- Ten of these, one under each swinging tool arm, form a dish that keeps chips and coolant off the stored tapers.
- Datum: the arm's pivot axis, 130 mm from the carousel's axis. "Out" is away from that axis, "down" toward the carousel's base.
- Seat: the arm's underside, 12 down and 40 mm wide, with pads 37 to 45 and 69 to 85 out. The outer pad has over 20 mm of solid steel above it.
- Fork: groove centre 133 out, 68 up; its plane rises outward at 55°. The fork reaches 12 mm from that plane on the tool side. A holder with a 46 mm flange enters from the outer end.
- Arms stand every 36° and swing singly, 51° outward and down.
- Swung out, it must miss the clevis (54 mm wide, front face 12 out, 46 deep) and the base's rim (20 out, from 50 down). Beside two of the arms it must also miss the home sensor's target, an upright M8 bolt 40 to the side of the arm's middle and 6.4 inside the pivot axis.
- 3,000 a year, without press tools.

Two flat faces cover this shape: one under the arm, one parallel to the fork. A single 55° bend joins them, so I laser cut the blank from 1.9 mm DC01, bend it to a 2 mm inside radius and powder coat it against coolant. No special tool is needed.

- **Sides:** they follow the 36° sector and leave 2.3 mm between neighbours, so each arm can swing alone.
- **Upper face:** 15 mm from the groove's plane, 3 mm clear of the fork. Its 52 mm round opening leaves 3 mm round the flange and is open toward the mouth.
- **Inner edge:** cut back to 40 mm out across the clevis, which it passes by 2.4 mm when swung. Two horns reach in to 17 mm out and close the dish beside the clevis. They can't reach much further: at full swing they pass the home sensor's bolt by 2.3 mm.
- **Thickness:** at full swing the sheet passes the base's rim with 2 mm to spare.
- **Fixing:** two 5.5 mm holes, 22 mm apart on the outer pad, for M5 screws. Their edges are 14.5 mm from the bend, so bending doesn't distort them.

The model, in OpenSCAD:

```openscad
// Shroud.

$fn = 96;

POCKETS = 10;
PITCH = 360 / POCKETS;
SLOPE = 35;  // of the support shaft, on the machine
PIVOT_R = 130;
SHEET = 1.9;  // 14 gauge
HUB_R = 12;
CLEVIS_W = 54;
FORK_TURN = 90 - SLOPE;
FORK = [0, 133, 68];  // origin in the middle of the holder's groove, z toward its taper
BARREL_Y = 5;
SHROUD_IN = 40;  // the inner edge is cut back to pass the clevis
SHROUD_HORN = 17;
SHROUD_DROP = 15;
SHROUD_GAP = 2.4;
SHROUD_BEND = 2;
SHROUD_SCREWS = [[-11, 77], [11, 77]];
BEND_STEPS = 24;
eps = 1;  // the outlines' prisms reach this far past the sheet's faces

// A point of the fork's middle plane in the arm's side view: [y, z].
function in_fork(along, up) = [
    FORK.y + along * cos(FORK_TURN) - up * sin(FORK_TURN),
    FORK.z + along * sin(FORK_TURN) + up * cos(FORK_TURN)
];

function shroud_half_width(y) = (PIVOT_R + y) * tan(PITCH / 2) - SHROUD_GAP / 2;

function both_halves(half) =
    concat(half, [for (i = [len(half) - 1 : -1 : 0]) [-half[i].x, half[i].y]]);

SETBACK = SHROUD_BEND * tan(FORK_TURN / 2);
KNEE_ALONG = (-HUB_R - in_fork(0, -SHROUD_DROP)[1]) / sin(FORK_TURN);  // where the shroud's two faces meet
BEND_Y = in_fork(KNEE_ALONG, -SHROUD_DROP)[0] - SETBACK;
BEND_ALONG = KNEE_ALONG + SETBACK;

width = shroud_half_width(BEND_Y);

// Outline of the floor and, at constant width, of the bend.
module shroud_floor() {
    bend_end = BEND_Y + SHROUD_BEND + SHEET;
    difference() {
        polygon(both_halves([
            [CLEVIS_W / 2 + 2, SHROUD_IN],
            [CLEVIS_W / 2 + 8, SHROUD_HORN],
            [shroud_half_width(SHROUD_HORN), SHROUD_HORN],
            [width, BEND_Y],
            [width, bend_end]
        ]));
        for (p = SHROUD_SCREWS)
            translate(p) circle(d = 5.5);
    }
}

module shroud_wall() {
    edge = -12;
    difference() {
        polygon(both_halves([
            [width, BEND_ALONG],
            [shroud_half_width(in_fork(edge, -SHROUD_DROP)[0]), edge],
            [50, edge],
            [49, BARREL_Y + 2],
            [30, BARREL_Y + 2],
            [26, 0]
        ]));
        circle(r = 26);  // clears the holder's flange and nut
    }
}

function bend_point(r, i) =
    let (a = FORK_TURN * i / BEND_STEPS)
    [BEND_Y + r * sin(a), SHROUD_BEND - HUB_R - r * cos(a)];

// The bent sheet in side view, longer than the part at both ends.
module sheet_profile() {
    start = SHROUD_HORN - eps;
    end = BARREL_Y + 2 + eps;
    polygon(concat(
        [[start, -HUB_R - SHEET]],
        [for (i = [0 : BEND_STEPS]) bend_point(SHROUD_BEND + SHEET, i)],
        [in_fork(end, -SHROUD_DROP - SHEET), in_fork(end, -SHROUD_DROP)],
        [for (i = [BEND_STEPS : -1 : 0]) bend_point(SHROUD_BEND, i)],
        [[start, -HUB_R]]
    ));
}

intersection() {
    rotate([90, 0, 90])
        linear_extrude(2 * PIVOT_R, center = true)
            sheet_profile();
    union() {
        translate([0, 0, -HUB_R - SHEET - eps])
            linear_extrude(SHEET + SHROUD_BEND + 2 * eps)
                shroud_floor();
        translate(FORK) rotate([FORK_TURN, 0, 0])
            translate([0, 0, -SHROUD_DROP - SHEET - eps])
                linear_extrude(SHEET + 2 * eps)
                    shroud_wall();
    }
}
```
